This part closes the top of a gate valve, seals its rising stem and carries the stem's drive. Heights start 2 mm above the body's top face; X follows the pipe.

- Body: recess 97.4 × 158.4 mm, R142 broad sides, R17.2 corners, 4 deep, 2 mm gasket. Six M12 bolts at (±60, ±42) and (0, ±93), 8.1 kN each.
- 16 bar, 150 °C; test 24 bar.
- The raised gate reaches height 14.6, within 63 × 73 mm.
- Stem: 20 mm. Its collar is 28 mm across, with a 45° top. Stop that where it is 24 mm across, at height 22.
- Packing: five rings 20 × 32 × 6 mm, replaceable in place. The gland is 37 high and 38 wide, with a 31.7 mm nose. Its M12 swing bolts have 14 mm eyes on 10 mm pins at X ±36.5, height 59.
- Steel bearing cup at height 157: 31.9 mm spigot, 4 long, permanently fixed. It pulls up with 24 kN.
- 2,000 a year.

Lid, stuffing box and yoke are one casting, so the stem's seal and its drive stay in line. The bearing cup is welded on top, which calls for steel, and the hollow shape for sand casting with cores.

One 32 mm bore runs from the packing's floor up through the yoke's top. It centres both gland and cup. The box is 34 mm deep. Five new rings fill 30 mm, and the last 4 mm guide the gland's nose.

The yoke's window is 62 mm wide and 72 high. The gland can be lifted out of the box with about 35 mm left to slide in rings. Forks with 15 mm slots let the bolts swing outward.

Each yoke leg carries half the thrust on about 400 mm²: 12,000 / 400 = 30 MPa.

Below, a 97 × 158 mm spigot, 4 mm long, presses the gasket. The room above the gate ends at 15.5 mm. The stem's 21 mm hole opens in a 45° chamfer, 24 mm wide at height 22, which is the stop for the collar.

The part in FreeCAD (millimetres):

```python
"""Bonnet."""

import FreeCAD as App
import Part
from FreeCAD import Vector
from math import acos, asin, cos, pi, radians, sin, sqrt, tan

WALL = 9
CHEST_X, CHEST_Y, CHEST_ARC, CHEST_CORNER = 47.5, 78, 141, 16
OVAL_X, OVAL_Y, OVAL_ARC, OVAL_CORNER = 72.5, 107, 85, 55
BONNET_BOLTS = [(60, 42), (0, 93), (-60, 42), (-60, -42), (0, -93), (60, -42)]
BOLT_HOLE = 14
DRAFT = 1.1
LAND_OUT, LAND_H, BOLT_FACE, SPOT_D, BACK_SEAT, STEM_HOLE = 4, 6, 23.5, 24, 22, 21
RECESS = 4
TONGUE_OUT = 1
ROOM_H = 15.5
BOX_D = 32
BOX_FLOOR = 40
WINDOW_W, WINDOW_FOOT, WINDOW_TOP, YOKE_TOP, LEG_X, LEG_Y, RIB_Y = 62, 74, 146, 157, 21, 40, 48
SWING_X, SWING_Z, SWING_PIN, LUG_Y, LUG_R, EYE_T = 36.5, 59, 10, 18, 12, 14
XZ = App.Placement(Vector(0, 0, 0), App.Rotation(Vector(1, 0, 0), 90)).toMatrix()
YZ = App.Placement(Vector(0, 0, 0), App.Rotation(Vector(1, 1, 1), 120)).toMatrix()


def turned(shape, angle=180):
    return shape.rotated(Vector(0, 0, 0), Vector(0, 0, 1), angle)


def rounded(corners, grow=0, z=0):
    """Closed wire through (x, y) corners, moved outwards by grow; a third number rounds that corner."""
    points = [Vector(c[0], c[1], z) for c in corners]
    bends = []
    for i, corner in enumerate(corners):
        p = points[i]
        back = (points[i - 1] - p).normalize()
        ahead = (points[(i + 1) % len(points)] - p).normalize()
        middle = (back + ahead).normalize()
        half = back.getAngle(ahead) / 2
        radius = corner[2] if len(corner) > 2 else 0
        if radius:
            centre = p + middle * (radius / sin(half))
            reach = radius / tan(half)
            scale = (radius + grow) / radius
            bends.append([centre + (q - centre) * scale
                          for q in (p + back * reach, centre - middle * radius, p + ahead * reach)])
        else:
            bends.append([p - middle * (grow / sin(half))])
    edges = []
    for i, bend in enumerate(bends):
        edges.append(Part.LineSegment(bends[i - 1][-1], bend[0]).toShape())
        if len(bend) == 3:
            edges.append(Part.Arc(*bend).toShape())
    return Part.Wire(edges)


def rectangle(width, height, middle=0, radius=0):
    x, low, high = width / 2, middle - height / 2, middle + height / 2
    return [(-x, low, radius), (x, low, radius), (x, high, radius), (-x, high, radius)]


def joined(arcs):
    """Closed wire of (x, y, radius, start, end) arcs, with straight lines across the gaps."""
    curves = [Part.ArcOfCircle(Part.Circle(Vector(x, y, 0), Vector(0, 0, 1), r), start, end)
              for x, y, r, start, end in arcs]
    edges = []
    for i, curve in enumerate(curves):
        last, first = curves[i - 1].EndPoint, curve.StartPoint
        if last.distanceToPoint(first) > 1e-6:
            edges.append(Part.LineSegment(last, first).toShape())
        edges.append(curve.toShape())
    return Part.Wire(edges)


def prism(outline, low, high):
    face = Part.Face(outline)
    face.translate(Vector(0, 0, low))
    return face.extrude(Vector(0, 0, high - low))


def tapered(corners, length, taper, start=0):
    """Extrudes (y, z) corners along X from start, narrowing by the taper angle."""
    foot = rounded(corners, 0, start)
    end = rounded(corners, -length * tan(radians(taper)), start + length)
    return Part.makeLoft([foot, end], True, True).transformed(YZ)


def spin(profile):
    """Revolves (radius, height) corners about Z; a third number rounds that corner."""
    face = Part.Face(rounded(profile).transformed(XZ))
    return face.revolve(Vector(0, 0, 0), Vector(0, 0, 1), 360)


def holes(places, d, depth, way=Vector(0, 0, -1)):
    return [Part.makeCylinder(d / 2, depth, Vector(*place), way) for place in places]


def chest_outline(grow=0):
    side = CHEST_ARC - CHEST_X
    y = CHEST_Y - CHEST_CORNER
    x = sqrt((CHEST_ARC - CHEST_CORNER) ** 2 - y ** 2) - side
    a = asin(y / (CHEST_ARC - CHEST_CORNER))
    arc, corner = CHEST_ARC + grow, CHEST_CORNER + grow
    return joined([
        (-side, 0, arc, -a, a),
        (x, y, corner, a, pi / 2),
        (-x, y, corner, pi / 2, pi - a),
        (side, 0, arc, pi - a, pi + a),
        (-x, -y, corner, pi + a, 3 * pi / 2),
        (x, -y, corner, 3 * pi / 2, 2 * pi - a),
    ])


def oval_outline():
    lean = radians(DRAFT)
    end_y = OVAL_Y - OVAL_ARC
    side = OVAL_X - OVAL_CORNER / cos(lean)
    inner = OVAL_ARC - OVAL_CORNER
    b = lean + acos((side * cos(lean) - end_y * sin(lean)) / inner)
    x, y = inner * cos(b), end_y + inner * sin(b)
    return joined([
        (side, 0, OVAL_CORNER, -lean, lean),
        (x, y, OVAL_CORNER, lean, b),
        (0, end_y, OVAL_ARC, b, pi - b),
        (-x, y, OVAL_CORNER, pi - b, pi - lean),
        (-side, 0, OVAL_CORNER, pi - lean, pi + lean),
        (-x, -y, OVAL_CORNER, pi + lean, pi + b),
        (0, -end_y, OVAL_ARC, pi + b, 2 * pi - b),
        (x, -y, OVAL_CORNER, 2 * pi - b, 2 * pi - lean),
    ])


def drafted(outline, low, high):
    """A flange whose faces lean together on both sides of the parting at X = 0, where it reaches from low to high."""
    wide = OVAL_X + 10
    lean = wide * tan(radians(DRAFT))
    section = rounded([(0, low), (wide, low + lean), (wide, high - lean),
                       (0, high), (-wide, high - lean), (-wide, low + lean)])
    wedge = prism(section, -OVAL_Y - 10, OVAL_Y + 10).transformed(XZ)
    return prism(outline, low - 1, high + 1).common(wedge)


def bonnet_outside():
    slope = tan(radians(DRAFT))
    # yoke legs
    legs = tapered([(-LEG_Y, YOKE_TOP, 10), (-LEG_Y, WINDOW_FOOT - 8, 10), (-16, WINDOW_FOOT - 22, 10),
                    (16, WINDOW_FOOT - 22, 10), (LEG_Y, WINDOW_FOOT - 8, 10), (LEG_Y, YOKE_TOP, 10)], LEG_X, 3)
    legs = legs.makeFillet(3, [e for e in legs.Edges if e.CenterOfMass.x > LEG_X - 0.01])

    rib = tapered(rectangle(2 * RIB_Y, YOKE_TOP - LAND_H - 2, (YOKE_TOP + LAND_H) / 2, 14), 5, 5)
    rib = rib.makeFillet(4, [e for e in rib.Edges if e.CenterOfMass.x > 5 - 0.01])

    # forks of the swing bolts
    fork = prism(rounded([(0, 20), (14, 20), (SWING_X + LUG_R, SWING_Z - 5, LUG_R),
                          (SWING_X + LUG_R, SWING_Z + LUG_R + 1, LUG_R), (0, WINDOW_FOOT - 0.5)]),
                 -LUG_Y - 1, LUG_Y + 1).transformed(XZ)
    near, far = LUG_Y + (SWING_X + 1) * slope, LUG_Y - 20 * slope
    fork = fork.common(prism(rounded([(-1, -near), (SWING_X + 20, -far), (SWING_X + 20, far), (-1, near)]),
                             0, WINDOW_FOOT + 10))

    bonnet = legs.fuse(rib).fuse(fork).removeSplitter()
    bonnet = bonnet.fuse(turned(bonnet)).removeSplitter()

    neck = spin([(0, LAND_H), (58, LAND_H), (58, BOLT_FACE - 1), (29, BOLT_FACE + 12, 8),
                 (29, WINDOW_FOOT + 2), (0, WINDOW_FOOT + 2)])
    head = spin([(0, WINDOW_TOP - 2), (29, WINDOW_TOP - 2), (29, YOKE_TOP), (0, YOKE_TOP)])

    # flange
    flange = drafted(oval_outline(), LAND_H - 1.5, BOLT_FACE + 1.7)
    flange = flange.makeFillet(2, [e for e in flange.Edges
                                   if e.CenterOfMass.z > BOLT_FACE and abs(e.CenterOfMass.x) > 1])
    land = prism(chest_outline(LAND_OUT), 0, LAND_H)
    for shape in (neck, head, flange, land):
        bonnet = bonnet.fuse(shape).removeSplitter()

    # window
    window = tapered(rectangle(WINDOW_W, WINDOW_TOP - WINDOW_FOOT, (WINDOW_FOOT + WINDOW_TOP) / 2, 4), 30, -DRAFT)
    # room for the eye
    eye = tapered(rectangle(EYE_T + 1, 40, SWING_Z + 1), 30, -2, SWING_X - 11)
    for angle in (0, 180):
        bonnet = bonnet.cut(turned(window, angle))
        bonnet = bonnet.cut(turned(eye, angle))
    return bonnet


def bonnet_room(past=RECESS):
    """Room for the raised gate"""
    room = prism(chest_outline(-WALL), -past, ROOM_H)
    return room.common(prism(rounded(rectangle(2 * CHEST_X, 100, 0, 30)), -past, ROOM_H))


bonnet = bonnet_outside()
bonnet = bonnet.fuse(prism(chest_outline(TONGUE_OUT), -RECESS, 0)).removeSplitter()
bonnet = bonnet.cut(bonnet_room())
bonnet = bonnet.cut(spin([
    (0, 0), (BOX_D / 2, 0), (BOX_D / 2, BACK_SEAT), (STEM_HOLE / 2 + 1.5, BACK_SEAT), (STEM_HOLE / 2, BACK_SEAT + 1.5),
    (STEM_HOLE / 2, BOX_FLOOR), (BOX_D / 2, BOX_FLOOR), (BOX_D / 2, YOKE_TOP), (0, YOKE_TOP)]))
bonnet = bonnet.cut(holes([(x, y, BOLT_FACE) for x, y in BONNET_BOLTS], BOLT_HOLE, BOLT_FACE))
bonnet = bonnet.cut(holes([(x, y, BOLT_FACE + 3) for x, y in BONNET_BOLTS], SPOT_D, 3))
bonnet = bonnet.cut(holes([(x, -LUG_Y - 1, SWING_Z) for x in (SWING_X, -SWING_X)],
                          SWING_PIN, 2 * LUG_Y + 2, Vector(0, 1, 0)))

result = bonnet
Part.show(result)
```
